A walking robot stands on two tripods whose long legs cross. This is the leg that passes underneath.

Distances run along the leg from its first screws; heights are from the floor.
- Bracket: a flat vertical face from −9.5 to 28.5 mm, 91 to 139 mm high. M2 screws at 0 and 23.5 mm, at heights of 99.5 and 130.5 mm.
- Foot: on the floor about 216 mm out.
- The other tripod's leg arches over this one, crossing anywhere from 85 to 165 mm. Stay below a line falling from 125 mm high at the near end to 75 mm at the far end.
- Load: 2.6 N upward at the foot, 0.5 N sideways.
- All the long legs together may weigh no more than about 200 g; there are four.
- Make two a year.

The leg only has to join a tall bracket to a foot below the arch, so a straight taper does it. It is 47.5 mm high at the root, which covers the screw pattern, and narrows toward the foot. Its top edge is 107 mm high at 85 mm out and 61 mm at 165 mm, under the limit at both ends.

It is laser-cut from 2.38 mm acetal sheet and weighs about 32 g. Twice that thickness would make it eight times stiffer sideways, but at 64 g it would take more than its quarter of the 200 g.

Upward load is no trouble for a strip on edge: at the outer screws the stress is under 1 MPa. Sideways the leg is limp. Taken as 220 mm long, measured down its slope, and 38 mm high, it bends about 28 mm per newton, so 0.5 N moves the foot about 14 mm. That is the price of the low mass. The foot's corners are rounded.

CAD program (OpenSCAD, mm):

```openscad
// Tapered leg.

$fn = 96;

MID_Z = 115;  // middle plane of both tripods over the floor
YOKE_HALF = 24;
LEG_T = 2.38;
LEG_HOLE_D = 2.4;
LEG_HOLE_U = 23.5;
LEG_HOLE_Z = 15.5;
LEG_HOLES = [for (u = [0, LEG_HOLE_U], s = [1, -1]) [u, s * LEG_HOLE_Z]];
ROOT_U = -5.5;
ROOT_TOP = MID_Z + YOKE_HALF;
ROOT_BOTTOM = 91.5;
TAPERED_LEG = [
    [ROOT_U, ROOT_BOTTOM, 1],
    [29, ROOT_BOTTOM, 4],
    [212, 0, 15],
    [225, 0, 8],
    [224, 27, 8],
    [30, ROOT_TOP, 4],
    [ROOT_U, ROOT_TOP, 3]
];

eps = 0.01;

function xy(c) = [c[0], c[1]];
function unit(v) = v / norm(v);

// Points of the arc of radius r that rounds corner p between a and b.
function corner_arc(a, p, b, r) =
    let (
        u = unit(a - p),
        v = unit(b - p),
        half = acos(u * v) / 2,
        centre = p + unit(u + v) * r / sin(half),
        side = sign(u[1] * v[0] - u[0] * v[1]),
        turn = side * (180 - 2 * half),
        start = atan2(-u[1], -u[0]) - side * 90,
        steps = ceil(abs(turn) / 360 * $fn)
    )
    [for (i = [0 : steps])
        let (t = start + turn * i / steps)
        centre + r * [cos(t), sin(t)]];

// A face through corners [x, y, radius].
module rounded(corners) {
    n = len(corners);
    polygon([
        for (i = [0 : n - 1])
            each corner_arc(
                xy(corners[(i + n - 1) % n]),
                xy(corners[i]),
                xy(corners[(i + 1) % n]),
                corners[i][2]
            )
    ]);
}

module leg() {
    difference() {
        linear_extrude(height = LEG_T)
            rounded(TAPERED_LEG);
        for (h = LEG_HOLES)
            translate([h[0], MID_Z + h[1], -eps])
                cylinder(d = LEG_HOLE_D, h = LEG_T + 2 * eps);
    }
}

leg();
```
